Needed: the rearmost cross member of a forklift's overhead guard, which also carries the tail lamps.

- It is welded between two roof rails whose inner faces stand 915.6 mm apart.
- The roof plate lies on its top face and is welded to it.
- Two tail lamps sit on its rear face, 415 mm either side of the middle. Each has one M8 stud, 61 mm long, closed from the front by a lock nut 9.2 mm high.
- With the rated 2,000 kg spread over the roof, this one takes about a third: 6.5 kN, at worst at mid-span.
- Rain; 200 a year.

The lamp studs set the depth. At 50.8 mm front to back, a 61 mm stud passes both walls and leaves 10.2 mm for the 9.2 mm nut. The nut stays outside, where a spanner reaches it.

The height is 38.1 mm and the wall 4.76 mm, which gives 7,420 mm³ against bending. With 6.5 kN at mid-span and the ends taken as free to turn, 6.5 kN × 916 / 4 = 1.49 kN m, or 201 MPa. That stays below the 235 MPa of mild steel, and the welded ends bring it down further.

A straight piece of stock rectangular tube needs only two square saw cuts, at 915.6 mm. Then each lamp gets a 9 mm hole through the front wall and one through the rear, on one line.

The model, in CadQuery:

```python
"""Rear roof tube."""

import cadquery as cq

T5 = 4.76
CLEAR = {3: 3.4, 4: 4.5, 5: 5.5, 6: 6.6, 8: 9, 10: 11, 12: 13.5, 14: 15.5, 16: 17.5}
POST_Y = 480
POST = (63.5, 44.45)
POST_IN = POST_Y - POST[1] / 2
ROOF_TUBE = (50.8, 38.1)
TAIL_LAMP_Y = 415
SIDE = "XZ"


def bar(size, radius):
    return cq.Workplane(SIDE).rect(*size).extrude(POST_IN, both=True).edges("|Y").fillet(radius)


def tube(size, wall):
    bore = bar((size[0] - 2 * wall, size[1] - 2 * wall), 0.5 * wall)
    return bar(size, 1.5 * wall).cut(bore)


def make_roof_tube():
    return tube(ROOF_TUBE, T5)


# tail lamp holes, through both side walls
lamp_holes = (
    cq.Workplane("YZ")
    .pushPoints([(s * TAIL_LAMP_Y, 0) for s in (-1, 1)])
    .circle(CLEAR[8] / 2)
    .extrude(ROOF_TUBE[0], both=True)
)

cross = make_roof_tube().cut(lamp_holes)

result = cross
```
